Design the spindle of a small outrunner motor that drives an aircraft propeller directly at up to 22,000 rpm.

Heights are in mm above the motor's mounting face:
- Two ball bearings, 4 x 9 x 4, sit at 2.5 to 6.5 and 12 to 16. Their inner rings are 5.6 across, and the tube around them ends at 16. The spindle slides through them at assembly.
- The arm under the mounting face has an 8 mm hole right through, on the spindle's axis.
- The bell's cap has a 5.5 bore, from 17.3 to 20.5, and must run true with the spindle.
- The propeller, bore 5.02 and 8 high, sits on the cap. A flanged M5 lock nut, 7.1 high, clamps it.
- Propeller thrust pulls upward with 20 N and must reach the lower bearing. End play must be taken up, and the motor must come apart for new bearings.
- Open to dust, grass and outdoor air.
- 8,000 a year.

Bearing journals have to be hard, round and free of rust, so the shaft is stainless steel 420: turned, hardened, then ground on the journal and on the cap's seat.

The journal is 3.99 mm and slides through both bearings. Above it a 5 mm step rests on the upper inner ring only. It lifts the 7 mm collar 0.4 mm clear of the outer ring and the tube. The cap presses on a 5.53 mm seat, 0.03 mm tight, down to the collar, and the propeller nut then clamps hub and cap against that collar.

The top is the standard 5 mm, threaded M5 from 26.5 mm. This starts 2 mm inside the hub, so the nut cannot run out of thread. The end at 36.2 mm stands 0.6 mm out of the nut.

Below, the shaft ends 0.8 mm under the lower bearing. A 1 mm O-ring fits there, squeezed by a washer and an M2.5 screw in the end, and passes the thrust to the bearing. The screw's head reaches 0.2 mm below the mounting face, into the arm's hole. The upper end has a centre hole.

Two features serve the grinding. Where the journal meets the 5 mm step, a wheel leaves a radius, and the bearing's own corner clears only about 0.1 mm: a relief groove 0.5 mm wide and 0.1 mm deep lets the inner ring sit flat on the step. At the collar the chamfer in the cap's bore clears the wheel's radius. The mouth of the M2.5 hole has a 60° countersink, 2.8 mm across, as the lower centre, so that the journal and the cap's seat are ground on the same two centres and run true with each other. Around it the end face keeps a land 0.3 mm wide for the washer.

The model, in CadQuery:

```python
"""Motor shaft."""

import math
import cadquery as cq

TUBE_TOP = 16
BEARING_BORE = 4
JOURNAL_PLAY = 0.01
LOWER_BEARING = 2.5
CAP_UNDER = 17.3
SEAT_Z = 20.5
FIT_D, FIT_TIGHT, COLLAR_D, STEP_D, COLLAR_Z = 5.5, 0.03, 7, 5, 16.4
SHAFT_D = 5
SHAFT_TOP = 36.2
CENTRE_DEPTH = 1.2
O_RING_GAP = 0.8
END_SCREW = 2.5
END_THREAD = 6
END_CENTRE_D = 2.8  # 60 degree countersink in the mouth of the end screw's hole
RELIEF_W, RELIEF_DEPTH = 0.5, 0.1  # groove for the grinding wheel, under the step
SHAFT_END = LOWER_BEARING - O_RING_GAP


def turned(profile):
    """A round piece from its half section (radius, z)."""
    return cq.Workplane("XZ").polyline(profile).close().revolve(360, (0, 0), (0, 1))


journal, fit, c = (BEARING_BORE - JOURNAL_PLAY) / 2, (FIT_D + FIT_TIGHT) / 2, 0.3
shaft = turned([
    (0, SHAFT_END + END_CENTRE_D / 2 / math.tan(math.radians(30))), (END_CENTRE_D / 2, SHAFT_END),  # lower centre
    (journal - c, SHAFT_END), (journal, SHAFT_END + c),
    (journal, TUBE_TOP - RELIEF_W), (journal - RELIEF_DEPTH, TUBE_TOP - RELIEF_W),
    (journal - RELIEF_DEPTH, TUBE_TOP), (STEP_D / 2, TUBE_TOP), (STEP_D / 2, COLLAR_Z),
    (COLLAR_D / 2, COLLAR_Z), (COLLAR_D / 2, CAP_UNDER),
    (fit, CAP_UNDER), (fit, SEAT_Z - 0.6), (SHAFT_D / 2, SEAT_Z - 0.1),
    (SHAFT_D / 2, SHAFT_TOP - 0.6), (SHAFT_D / 2 - 0.6, SHAFT_TOP),
    (CENTRE_DEPTH * math.tan(math.radians(30)), SHAFT_TOP), (0, SHAFT_TOP - CENTRE_DEPTH),  # centre hole
])
end = cq.Workplane("XY", origin=(0, 0, SHAFT_END))
shaft = shaft.cut(end.circle(2.05 / 2).extrude(END_THREAD + 2))
shaft = shaft.cut(end.circle(END_SCREW / 2).extrude(END_THREAD))  # M2.5

result = shaft
```
